- A floor across the top of a drone's open body. It carries the flight electronics, holds the cover, and props the two rear pillars apart.
- Datum: the body's rim, z = 0; x from the centre line, y forward.
- Outline of the rim: y −82 to 104, 138 mm wide at −41, 84 at 32. The cover's wall takes the outer 1.6 mm.
- Pillars with M3 threads: (±44, −56) and (±38, 75). Full thrust pushes the rear pair together with about 45 N.
- A battery lies right below and needs air.
- To pass: 9 mm washers at (±60.4, −43.5) and (±52.1, 95); phase plugs at (±16, 94) and (±37, −6.5), with cooling air beside them; looms at (±33.5, 24); a 9 × 22 radio at (−33.6, 57); the receiver's aerial lead, 1.2 mm thick, from the deck's top down to the nose, at (0, 85).
- It must lift off with looms and radio in place.
- Cover screws, M2.5, enter 6.5 above the rim: from the front at (0, 96), from behind at (±27, −69.5).
- Yearly need: 30.

The battery leaves no room below, so everything stands on top: a 2 mm PETG plate, printed flat with its lugs up. Its edge lies 3.4 mm inside the rim, clear of the cover's wall.

Four M3 screws tie it to the pillars, and through them it takes the 45 N between the rear pair.

Both looms, the radio and the arm screws' washers get notches open to the edge, so that the deck lifts off past them. The phase plugs pass through openings large enough for air as well: 19 × 19 mm in front, and 17.5 × 22 mm at the rear, open to the side over half their length. Two windows of 38 × 18 mm let the battery breathe.

For the cover there are three lugs, 8 mm wide and 7 mm deep, each with an M2.5 insert. They stand 8.5 mm above the plate, which leaves 4 mm over the screw's axis.

The part in build123d (millimetres):

```python
"""Deck. Heights count from the ground under the drone's legs: the body's rim, zero in the brief, is at z = 81."""

import math
from itertools import accumulate
from build123d import *

UP = (Align.CENTER, Align.CENTER, Align.MIN)
DOWN = (Align.CENTER, Align.CENTER, Align.MAX)
SIDES = (1, -1)  # right, left


def polar(start, length, angle):
    return (start[0] + length * math.cos(math.radians(angle)), start[1] + length * math.sin(math.radians(angle)))


def paired(points):
    """Each place on the right, and its twin on the left."""
    return [(side * p[0], *p[1:]) for p in points for side in SIDES]


M3_CLEAR = 3.4
M25_INSERT = 3.5
INSERT_DEPTH = 6
M3_WASHER_ROOM = 9.6
LEAD_IN = 0.4
TAPE = 1  # double-sided foam tape
RIM_Z = 81
SKIN = 1.6
FRONT_Y = 104
PLAN = [(0, -82), (18, -80), (35, -75), (50, -67), (62, -56), (69, -41), (66, -27), (58, -15), (49, -2), (44, 12), (42, 32), (43, 54),
        (49, 68), (58, 78), (62, 86), (61, 95), (59, 102), (54, FRONT_Y)]  # right half, from the tail to the flat front
ARM_Z = 67
REAR_ROOT = (67, -48)
REAR_ANGLE = -34
FRONT_ROOT = (60, 96)
FRONT_ANGLE = 7
SCREW_IN = 8
BAY_HALF = 26.5
REAR_PILLAR, FRONT_PILLAR = (44, -56), (38, 75)
PILLARS = paired([REAR_PILLAR, FRONT_PILLAR])
LOOM_X = 33.5
LOOM_Y = 24
LOOM_W = 8
FRONT_WELL, REAR_WELL = (16.5, 88, 19, 19), (37, -11, 17.5, 22)  # x, y, width, length: ways through floor and deck for the phase plugs and the cooling air
DECK_T, DECK_INSET, LUG_T, LUG_WIDTH = 2, 3.4, 7, 8
DECK_TOP = RIM_Z + DECK_T
DECK_NOTCH = M3_WASHER_ROOM + 0.4  # round the arm screws' washers
RADIO = (9, 22, 34)  # it stands beside the battery's bay, under its aerial
RADIO_AT = (-BAY_HALF - SKIN - TAPE - RADIO[0] / 2, 57)
NOSE_COAX_AT = (0, 85)
CANOPY_SCREW_Z, CANOPY_GRIP = 87.5, 3.5
CANOPY_PADS = [(0, 96, 1), (27, -69.5, -1), (-27, -69.5, -1)]  # x, inner face, way out


def placed(point, angle, side, z=ARM_Z):
    """A frame on the right or left side, with +X pointing outboard."""
    return Location((side * point[0], point[1], z), (0, 0, angle if side > 0 else 180 - angle))


ROTOR_SIDES = (1, -1, -1, 1)  # front right, rear left, front left, rear right
IS_FRONT = (True, False, True, False)
ROOTS = [placed(FRONT_ROOT, FRONT_ANGLE, s) if f else placed(REAR_ROOT, REAR_ANGLE, s) for s, f in zip(ROTOR_SIDES, IS_FRONT)]
CANOPY_SEATS = [Location((x, y + out * CANOPY_GRIP, CANOPY_SCREW_Z), (-90 * out, 0, 0)) for x, y, out in CANOPY_PADS]


def normals(half):
    """The outward direction at each point of a half outline."""
    ways = [Vector(1, 0), *((Vector(b) - Vector(p)).normalized() + (Vector(p) - Vector(a)).normalized() for a, p, b in zip(half, half[1:], half[2:])), Vector(-1, 0)]
    return [Vector(w.Y, -w.X).normalized() for w in ways]


def outline(z, half=PLAN, inset=0):
    """The waisted plan at height z, drawn in by inset (one size, or one for each point)."""
    insets = inset if isinstance(inset, list) else [inset] * len(half)
    right = [Vector(*p, z) - n * d for p, n, d in zip(half, normals(half), insets)]
    points = [Vector(-p.X, p.Y, z) for p in right[:0:-1]] + right
    steps = [math.dist(a, b) for a, b in zip(PLAN, PLAN[1:])]
    rate = Vector(-math.dist(half[-1], half[-2]) / steps[-1] * 0.8, 0, 0)
    sides = Edge.make_spline(points, [rate, rate], parameters=[0, *accumulate(steps[::-1] + steps)], scale=False)
    return Face(Wire([sides, Edge.make_line(points[-1], points[0])]))


def insert_holes(places, d, depth=INSERT_DEPTH):
    """Holes for heat-set inserts in the part being built, down each place's -Z, with a lead-in."""
    with Locations(*places):
        Cylinder(d / 2, depth, align=DOWN, mode=Mode.SUBTRACT)
        Cone(d / 2, d / 2 + LEAD_IN, LEAD_IN, align=DOWN, mode=Mode.SUBTRACT)


with BuildPart() as deck:
    extrude(outline(RIM_Z, inset=DECK_INSET), DECK_T, dir=(0, 0, 1))
    with BuildSketch(Plane.XY.offset(RIM_Z)):
        with Locations(*PILLARS):
            Circle(M3_CLEAR / 2)
        with Locations(*[Pos(0, 0, -ARM_Z) * root for root in ROOTS]):  # notches for the arm screws' washers
            SlotCenterToCenter(2 * SCREW_IN, DECK_NOTCH)
        with Locations(*paired([polar(FRONT_ROOT, -SCREW_IN, FRONT_ANGLE)])):  # the front pair is open to the front edge too
            Rectangle(DECK_NOTCH, DECK_NOTCH, align=(Align.CENTER, Align.MIN))
        for x, y, *size in (FRONT_WELL, REAR_WELL):  # the phase plugs and the cooling air
            with Locations(*paired([(x, y)])):
                RectangleRounded(*size, 2)
        with Locations(*paired([(REAR_WELL[0] + REAR_WELL[2] / 2, REAR_WELL[1] + REAR_WELL[3] / 4)])):
            Rectangle(REAR_WELL[2], REAR_WELL[3] / 2)
        with Locations(*paired([(LOOM_X + LOOM_W / 2, LOOM_Y)])):  # open notches: the deck lifts off past the looms
            RectangleRounded(2 * LOOM_W, 12, 3)
        with Locations((RADIO_AT[0] - 8, RADIO_AT[1])):  # notch for the data radio
            RectangleRounded(RADIO[0] + 17, RADIO[1] + 1, 1)
        with Locations(NOSE_COAX_AT):
            Circle(2)
        with Locations((0, 21), (0, -62)):  # air for the battery
            RectangleRounded(38, 18, 4)
    extrude(amount=DECK_T, mode=Mode.SUBTRACT)
    for x, y, way in CANOPY_PADS:  # lugs for the canopy's screws
        with Locations((x, y - way * LUG_T / 2, DECK_TOP)):
            Box(LUG_WIDTH, LUG_T, CANOPY_SCREW_Z + 4 - DECK_TOP, align=UP)
    chamfer(deck.edges().group_by(Axis.Z)[-1], 0.6)
    insert_holes([seat * Pos(0, 0, -CANOPY_GRIP) for seat in CANOPY_SEATS], M25_INSERT, INSERT_DEPTH - 0.5)

result = deck.part
```
